A condenser of about 2 kg is held at each end by a plate, off the partition of an outdoor cooler. This is the left one. It must also close the side of the air space between partition and coil.

Datum: the coil's lower front corner at its left end; x to the right, y to the rear, z up, in mm.

- The coil is 36.4 deep and 294 high.
- 28 tubes pass through, in rows at y 9.1 (z 15.75 + 21k) and y 27.3 (z 5.25 + 21k), k = 0 to 13. They go in at 7.0 across and are then expanded to 7.3.
- The partition's face is at y -35.1, with M4 studs at x -11, z -12 and 306.
- A foam seal needs a land 18 wide to the left of the coil, flush with its rear face.
- Rain and compressor vibration at 47.5 Hz.
- 2,000 a year.

One plate has to hold tubes, stand on the partition, guide air and give a seal its land. A U section folded from sheet can do all four, with both flanges turned left, away from the fins. A Z would turn its front flange right and miss the studs. It is 1 mm galvanised steel, laser-cut and folded.

The web runs from the partition to the coil's rear face, 71.5 deep, and so closes the air space. Its 28 holes are 7.25: the tubes slide in with 0.25 of play and grip once expanded to 7.3.

Both flanges are 19 wide. The rear one carries the seal, which lies flat on 16 of its 18 mm; the 2 next to the coil cover the round of the bend. That misses the land of 18 by 2. The rear flange must become 20 wide, which leaves 18 flat beyond the round, and the seal must move 2 to the left, with the edge of the back panel's window that grips it. The front one bolts to the partition through 5.5 holes, which leave the M4 studs room for the coil's tolerance.

Beyond the coil's height only the part next to the partition continues, 20 mm at each end. These ears put the nuts above and below the coil, 8 from the plate's ends.

The model, in build123d:

```python
"""Condenser left plate."""

import math
from build123d import *

T = 1  # panels; every inside bend radius is one thickness
TAB = 19  # riveted or bolted flange, over the outside
TAB_HOLE = 11  # its holes, from the outside of the bend
M5_CLEAR = 5.5
BACK = 164.5
CONDENSER_BACK = BACK - 2
WALL_Y = 90  # the partition's cabinet-side face
TUBE_PITCH = 21
COLLAR_D = 7.25
ROW_PITCH = TUBE_PITCH * math.sin(math.radians(60))
COIL_DEPTH = 2 * ROW_PITCH
COIL_X, COIL_L = -153, 340
COIL_MID = COIL_X + COIL_L / 2
CONDENSER_Y, CONDENSER_Z, CONDENSER_TUBES = CONDENSER_BACK - COIL_DEPTH, 430, 14
CONDENSER_H = CONDENSER_TUBES * TUBE_PITCH
PLATE_EAR, PLATE_EDGE = 20, 8
RIGHT = (1, 0, 0)
FORE = (0, -1, 0)
AFT = (0, 1, 0)
UP = (0, 0, 1)


def at(x, y, z, way=UP):
    """A place whose own z points that way."""
    return Location(Plane((x, y, z), x_dir=AFT if way[0] else RIGHT, z_dir=way))


def corners(centre, wide, high):
    return [(centre[0] + i * wide / 2, centre[1] + k * high / 2) for i in (-1, 1) for k in (-1, 1)]


def tube_rows(count, low_row):
    """The tubes of the front and the rear row, from the fin's lower front corner."""
    return [[((row + 0.5) * ROW_PITCH, (k + (0.25 if row == low_row else 0.75)) * TUBE_PITCH) for k in range(count)] for row in (0, 1)]


CONDENSER_ROWS = tube_rows(CONDENSER_TUBES, 1)
CONDENSER_CIRCUIT = sorted(CONDENSER_ROWS[0] + CONDENSER_ROWS[1], key=lambda tube: -tube[1])
CONDENSER_STUDS = corners((COIL_MID, CONDENSER_Z + CONDENSER_H / 2), COIL_L + 2 * TAB_HOLE, CONDENSER_H + 2 * (PLATE_EAR - PLATE_EDGE))


def fold(plane, points, length, t=T):
    """A strip folded along these corners of one of its faces, with the metal on the left, length wide about the plane."""
    path = [Vector(*p) for p in points]
    ways = [(b - a).normalized() for a, b in zip(path, path[1:])]
    lefts = [Vector(-way.Y, way.X) for way in ways]
    other = [p + (a + b) * (t / (1 + a.dot(b))) for p, a, b in zip(path, lefts[:1] + lefts, lefts + lefts[-1:])]
    with BuildSketch(plane, mode=Mode.PRIVATE) as section:
        Polygon(*path, *other[::-1], align=None)
        for k in range(1, len(path) - 1):
            inside, outside = (other[k], path[k]) if ways[k - 1].cross(ways[k]).Z > 0 else (path[k], other[k])
            fillet(section.vertices().sort_by_distance(inside)[0], t)
            fillet(section.vertices().sort_by_distance(outside)[0], 2 * t)
    extrude(section.sketch, amount=length / 2, both=True)


def block(xs, ys, zs, mode=Mode.ADD):
    """A box between these limits."""
    with Locations((min(xs), min(ys), min(zs))):
        Box(*[abs(b - a) for a, b in (xs, ys, zs)], align=Align.MIN, mode=mode)


def pierce(places, d, reach=5):
    with Locations(*places):
        Cylinder(d / 2, 2 * reach, mode=Mode.SUBTRACT)


def make_condenser_right_plate():
    """Its origin is the lower front corner of the last fin. It holds the coil off the partition and guides the air."""
    wall = WALL_Y + T - CONDENSER_Y
    with BuildPart() as plate:
        fold(Plane.XY.offset(CONDENSER_H / 2), [(TAB, COIL_DEPTH), (0, COIL_DEPTH), (0, wall), (TAB, wall)], CONDENSER_H + 2 * PLATE_EAR)
        for ear in ((-PLATE_EAR, 0), (CONDENSER_H, CONDENSER_H + PLATE_EAR)):
            block((0, TAB), (0, COIL_DEPTH), ear, Mode.SUBTRACT)
        pierce([at(0, y, z, RIGHT) for y, z in CONDENSER_CIRCUIT], COLLAR_D)
        pierce([at(TAB_HOLE, wall, z - CONDENSER_Z, FORE) for _, z in CONDENSER_STUDS[:2]], M5_CLEAR)
    return plate.part


right = make_condenser_right_plate()
with BuildPart() as plate:
    mirror(right, about=Plane.YZ)

result = plate.part
```
